A window in the side of a robot's forearm gives fitters access to two motors' plugs, and something must close it against weld spatter and knocks. The window is 188 mm long and 74 mm high with 12 mm corner radii, midway up a flat machined face with at least 18 mm of metal round it that can take M5 threads. No oil stands behind it and no load passes through it, it comes off only for repairs, and 2,000 are wanted each year.

A flat face and no load call for no more than a plain plate. I cut it by laser from 1.9 mm DC01 sheet. It needs no bend, is deburred in a vibrating trough and is powder-coated against rust.

The plate measures 216 × 106 mm, so it overlaps the window by 14 mm at the ends and 16 mm above and below. That leaves room for the screws outside the opening. Its corners have 7 mm radii, so that no sharp tip catches a sleeve or a cable.

Six M5 screws hold it, in two rows 90 mm apart with 100 mm between neighbours, so the long edges are also held in the middle. The holes are 5.9 mm, wide enough for the plate to go on without fitting. There is no gasket: it stops spatter, but not standing water.

The model, in CadQuery:

```python
"""Forearm cover.

The origin lies on the forearm's long axis, with X along it and Z up. The window's centre is at X = 462, Z = 0; the plate's back lies on the machined face at Y = -142, and its outside faces -Y.
"""

import cadquery as cq

BRACKET_SHEET = 1.9
CLEARANCE = {3: 3.4, 4: 4.5, 5: 5.5, 6: 6.6, 8: 9, 10: 11, 12: 13.5, 16: 18}

FOREARM_SIDE = -142
centre = (462, FOREARM_SIDE, 0)
pitch_x, pitch_z = 100, 90
margin = 8

cover = (
    cq.Workplane("XZ", origin=centre)
    .rect(2 * pitch_x + 2 * margin, pitch_z + 2 * margin)
    .extrude(BRACKET_SHEET)
    .edges("|Y")
    .fillet(margin - 1)
)

# Laser-cut clearance holes.
cover = (
    cover.faces("<Y")
    .workplane(origin=centre)
    .rarray(pitch_x, pitch_z, 3, 2)
    .hole(CLEARANCE[5] + 0.4)
)

result = cover
```
